The front buoyancy of a subsea vehicle is a row of slabs, and this middle one must lift at least 28 kg in sea water at 800 m. It fills 280 mm between its neighbours, which are 460 mm long and 555 mm high; with the front face and the underside as datums, it stands on a frame beam from 110 to 170 mm back, and two foam modules fit below it from 185 mm back to the rear, up to 290 mm high, with a 130 mm radius at their upper front corner. A 12 kg block, 160 mm thick, hangs on the front face by an M16 bolt, level, at mid-width and 355 mm up, pulling down with 350 N at 3 g; six slabs a year.

Syntactic foam keeps its volume at depth and can be cut to any outline. At 400 kg/m³ this slab's 0.050 m³ lifts 0.050 × (1,025 − 400) = 31 kg.

It is routed from a cast block in one profile and bonded between its neighbours, foam to foam; only then is the row skinned and painted, as glue on paint holds no better than the paint. The profile is an upside-down L: a leg 185 mm long that stands on the beam, and an arm over the modules. The 130 mm radius in the inner corner matches theirs and avoids a sharp notch where the arm would crack. The upper corners are rounded to 30 mm.

Foam can't hold a thread, so the front face has a hole 40.4 mm wide and 70 mm deep for a bonded metal insert of 40 mm. The block's weight acts across the insert, 80 mm ahead of the face. Even with no help from the face, the insert presses on the foam with at most 350 / (40 × 70) + 6 × 350 × (80 + 35) / (40 × 70²) = 1.4 MPa, and this foam is made to bear the sea's 8 MPa at 800 m.

CAD program (FreeCAD, mm):

```python
"""Bow centre slab. The front face is at x = -815 and looks to -x; the underside is at z = 0, the mid-width at y = 0."""

import math
import FreeCAD as App
import Part
from FreeCAD import Vector

X = Vector(1, 0, 0)
FOAM_H, FOAM_CORNER = 555, 30
INNER_SLAB = 280
BOW_BANK, BOW_LEG, BOW_SOFFIT = (-815, -355), -630, 290
ARCH_R = 130
END_BOLT_Z = 355
INSERT_D, INSERT_L, GLUE_GAP = 40, 70, 0.4


def outline(points):
    """A face through (x, z) corners; a third number rounds that square corner."""
    corners = [Vector(p[0], 0, p[1]) for p in points]
    bends = []
    for i, p in enumerate(points):
        corner = corners[i]
        radius = p[2] if len(p) > 2 else 0
        back = (corners[i - 1] - corner).normalize()
        ahead = (corners[(i + 1) % len(corners)] - corner).normalize()
        middle = corner + (back + ahead) * (radius * (1 - math.sqrt(0.5)))
        bends.append((corner + back * radius, middle, corner + ahead * radius))
    edges = []
    for i, p in enumerate(points):
        start, middle, end = bends[i]
        edges.append(Part.LineSegment(bends[i - 1][2], start).toShape())
        if len(p) > 2:
            edges.append(Part.Arc(start, middle, end).toShape())
    return Part.Face(Part.Wire(edges))


BOW_OUTLINE = [
    (BOW_BANK[0], 0),
    (BOW_LEG, 0),
    (BOW_LEG, BOW_SOFFIT, ARCH_R),
    (BOW_BANK[1], BOW_SOFFIT),
    (BOW_BANK[1], FOAM_H, FOAM_CORNER),
    (BOW_BANK[0], FOAM_H, FOAM_CORNER),
]


def make_bow_centre_slab():
    profile = outline(BOW_OUTLINE).translated(Vector(0, -INNER_SLAB / 2, 0))
    slab = profile.extrude(Vector(0, INNER_SLAB, 0))
    barrel = Part.makeCylinder((INSERT_D + GLUE_GAP) / 2, INSERT_L, Vector(BOW_BANK[0], 0, END_BOLT_Z), X)
    return slab.cut(barrel)


result = make_bow_centre_slab()
Part.show(result)
```
